Two lengthwise members carry a greenhouse spraying robot, and we need 80 a year. Measured from mid-length, each ends against a crosswise end tube at ±836 mm. Wheel-axle hangers are welded under it, centred at ±660 mm, and so is a spring's post at -110 mm, which pushes up with up to 570 N; 40 mm square cross members butt against its sides with their tops flush under a flat deck. M8 screws come down through the deck at -762, -688, -563, -207, -5, 75, 277 and 633 mm, on the member's centre line, with no access from inside or below. Each carries half of a full 576 kg robot, about 2.8 kN spread between the hangers, in a wet greenhouse.

The load gives 2,825 N × 1.32 m / 8 = 466 N·m at mid-span. Square tube of 40 × 40 × 2 mm in S235 matches the cross members, so all tops lie flush and the welds are plain butts.

A 2 mm wall holds fewer than two turns of M8 thread. The eight holes are therefore 11 mm, for rivet nuts set from above, and go through the top wall only. At such a hole the section modulus falls to about 2,800 mm³, so the stress is some 165 MPa against a yield of 235.

The tube is sawn square to 1,672 mm and drilled in a jig. Its hole pattern isn't symmetrical end to end, so both rails must lie the same way round when the frame is welded. It is powder coated with the welded frame.

CAD program (FreeCAD, mm):

```python
"""Frame rail."""

import FreeCAD as App
import Part
from FreeCAD import Vector

RIVET_NUT = {4: (6, 10), 6: (9, 12), 8: (11, 14)}  # hole, length
TUBE, TUBE_WALL = 40, 2
RAIL_X = 185
END_Y = 856
LEG_Y, FOOT_BOLT, FOOT_WAYS = [-595 + 420 * k for k in range(4)], 32, (1, -1, 1, -1)  # where four legs stand along y, how far each one's screw is from it, and which way
BATTERY_Y = 35
HOLD_BOLTS = 80
CABINET_BOLTS = [(s * RAIL_X, y) for s in (-1, 1) for y in (-762, -688)]
HOLD_NUTS = [(s * RAIL_X, BATTERY_Y + t * HOLD_BOLTS / 2) for s in (-1, 1) for t in (-1, 1)]
CRADLE_NUTS = [(s * RAIL_X, y + t * FOOT_BOLT) for s in (-1, 1) for y, t in zip(LEG_Y, FOOT_WAYS)]
FRAME_NUTS = CRADLE_NUTS + CABINET_BOLTS + HOLD_NUTS


def about(size, middle=0):
    return middle - size / 2, middle + size / 2


def square_bar(span, size, r):
    length = span[1] - span[0]
    bar = Part.makeBox(size, length, size, Vector(-size / 2, span[0], -size / 2))
    return bar.makeFillet(r, [e for e in bar.Edges if e.BoundBox.YLength > length / 2])


def square_tube(span, size=TUBE, wall=TUBE_WALL):
    return square_bar(span, size, 2 * wall).cut(square_bar(span, size - 2 * wall, wall))


TOP_WALL = (TUBE / 2 - TUBE_WALL, TUBE / 2)

rail = square_tube(about(2 * END_Y - TUBE))
holes = [
    Part.makeCylinder(RIVET_NUT[8][0] / 2, TOP_WALL[1] - TOP_WALL[0], Vector(0, y, TOP_WALL[0]))
    for x, y in FRAME_NUTS if x > 0
]

result = rail.cut(holes)
Part.show(result)
```
